A carbon propeller sits on a motor's seat, and this part spreads the pull of its two screws over the top of the hub. The hub is 20 mm across. A 4 mm pilot comes up through its centre and stands 2.5 mm proud, and the two M3 button screws, with 5.7 mm heads, are 6 mm to either side. The rotor lifts with 14.5 N and takes up to 0.27 N m, at up to 7,000 rpm, so the part has to be centred and balanced. It is used outdoors and stays on when the drone is packed: the blades are turned along the arms before these fold, and the screws are held with thread lock. The yearly need is 12,000.

At 12,000 a year, a flat disc with three holes suits a die: pierce the holes, then blank the outline. I use 5052-H32 sheet, anodised for outdoor use.

The disc is 20 mm across, like the hub, so it presses on the whole of it. It is 2.5 mm thick, which brings its top level with the end of the pilot and still leaves 2.25 mm of metal between the holes.

The centre hole is 4.1 mm, close on the pilot, and that is what centres the disc. The screw holes are 3.4 mm, so they don't fight the pilot. The shape is the same either way round and either side up, so it can't be fitted wrongly and adds no imbalance of its own.

The model, in OpenSCAD:

```openscad
// Hub cap.

$fn = 96;

CLEAR_M3 = 3.4;
PROP_SCREW_PITCH = 12;
PILOT_D = 4;
PROP_CAP_D = 20;
PROP_CAP_T = 2.5;
eps = 0.01;

module through_hole(r) {
    translate([0, 0, -eps])
        cylinder(r = r, h = PROP_CAP_T + 2 * eps);
}

module hub_cap() {
    difference() {
        cylinder(d = PROP_CAP_D, h = PROP_CAP_T);
        through_hole(PILOT_D / 2 + 0.05);
        for (x = [-1, 1] * PROP_SCREW_PITCH / 2)
            translate([x, 0, 0])
                through_hole(CLEAR_M3 / 2);
    }
}

hub_cap();
```
